Light beams at a machine's entrance tell a cage from a person. Each beam's sensor or reflector must stand to one side of a guard post, and this part holds it there.

- Datum: the middle of the post's 40 mm wide face.
- On the post: two M6 threads, level, 20 mm apart, centred on the datum.
- The optic's foot is 66 x 30 mm, with its centre 200 mm to the side. It is held by two M4 screws, 52 mm apart in the same level line, driven from the optic's side.
- The optic weighs 110 g and swivels on its own foot for aiming.
- Passers-by may knock it: allow 50 N at the foot, square to the face, without a lasting bend.
- Cages pass close by, so it should be flat. Wet floor. 160 a year.

Because the optic aims itself, the arm only has to be straight and stay straight. A piece of 30 x 6 mm aluminium flat bar does that. It is sawn to 253 mm, which runs from the post's far edge to the end of the optic's foot, and its width matches the foot.

The knock sets the thickness. From the post's edge to the foot is 180 mm, so 50 N makes 9,000 N mm. On a section modulus of 30 x 6² / 6 = 180 mm³ that is 50 MPa, and about 68 at the nearer of the post's screw holes. Both are far below yield, so the arm springs back.

The post's screws pass through two 6.6 mm holes. The optic's screws go into M4 threads in the arm itself, so there are no loose nuts to hold while aiming. Sawn edges are tumbled smooth, since people brush past, and the arm is anodised against the wet.

CAD program (CadQuery, mm):

```python
"""Muting arm. Along x from the middle of the guard post's face; drawn lying flat, while on the post its width, along y, stands upright."""

import cadquery as cq

CLEAR = {4: 4.5, 5: 5.5, 6: 6.6, 8: 9, 10: 11, 12: 13.5}  # ISO 273
TAB_T = 6
MESH_POST = 40
MUTE_REACH = 200
MUTE_ARM_W = 30
MUTE_FOOT_L = 66


def row(count, pitch, middle=0):
    return [middle + (k - (count - 1) / 2) * pitch for k in range(count)]


MUTE_ARM_HOLES, MUTE_FOOT_HOLES = [(x, 0) for x in row(2, 20)], [(x, 0) for x in row(2, 52)]


def shifted(spots, x, y):
    return [(u + x, v + y) for u, v in spots]


root, tip = -MESH_POST / 2, MUTE_REACH + MUTE_FOOT_L / 2
arm = (
    cq.Workplane("XY")
    .center((root + tip) / 2, 0)
    .rect(tip - root, MUTE_ARM_W)
    .extrude(TAB_T)
    .faces(">Z")
    .workplane(origin=(0, 0, TAB_T))
    .pushPoints(MUTE_ARM_HOLES)
    .hole(CLEAR[6])
    .faces(">Z")
    .workplane(origin=(0, 0, TAB_T))
    .pushPoints(shifted(MUTE_FOOT_HOLES, MUTE_REACH, 0))
    .hole(4)
)

result = arm
```
